Over each rotor of a drone lies a flat protective wheel. This part runs from its hub to its rim. Distances are from the rotor's axis.

- The hub's split clamp grips it from 13 to 31 mm; the socket's floor is at 13 mm.
- The rim fitting grips it from about 348 mm to a floor at 368 mm.
- Both have 8 mm bores. Small clips for cords are clamped on between them.
- In a bump against a wall, 100 N may push straight down one of these parts. When the aircraft leans on the wall, two share the push, and each also takes 20 N across its line, at 420 mm.
- As light as possible, since 32 fly on each aircraft; 1,920 a year; outdoors.

At 100 N along its length this is a column, so I check buckling first. The hub holds one end fast, but the rim can sway, so the column is fixed at one end and free at the other, 389 mm from the hub's edge to the wall at 420 mm. Tube of 8 × 0.8 mm has 119 mm⁴, so it buckles at about π² × 71,700 × 119/(4 × 389²) = 140 N. That is 1.4 times the push: enough, but with little to spare for a bent tube.

A solid 8 mm rod would weigh 50 g and the tube weighs 18 g. Over 32 pieces this saves a full kilogram.

The length is 355 mm, from floor to floor, so a push passes from end to end and doesn't depend on the clamps' grip. Nothing is drilled: holes would weaken a thin wall, and split clamps hold a plain tube well.

The 20 N across acts 389 mm out from the hub and bends the tube with 7.8 N m. Alone it would sway the rim by 20 × 389³/(3 × 71,700 × 119) = 46 mm. Each tube's 50 N share of the push raises that to 46/(1 − 50/140) = 72 mm, and adds 50 N × 72 mm = 3.6 N m. Together they make 11.4 N m, or 380 MPa on 30 mm³. 6061 yields at about 275 MPa and would stay bent, so I choose 7075-T6, which yields at about 500 MPa. Making it is one saw cut in a stop, then anodising, which suits nearly two thousand a year.

CAD program (CadQuery, mm):

```python
"""Spoke, along z. Its hub end is z = 0, which lies 13 mm out from the rotor's axis."""

import cadquery as cq

SPOKE_D = 8
SPOKE_FROM = 13
SPOKE_TO = 368
ROD_WALL = 0.8

result = (
    cq.Workplane("XY")
    .circle(SPOKE_D / 2)
    .circle(SPOKE_D / 2 - ROD_WALL)
    .extrude(SPOKE_TO - SPOKE_FROM)
)
```
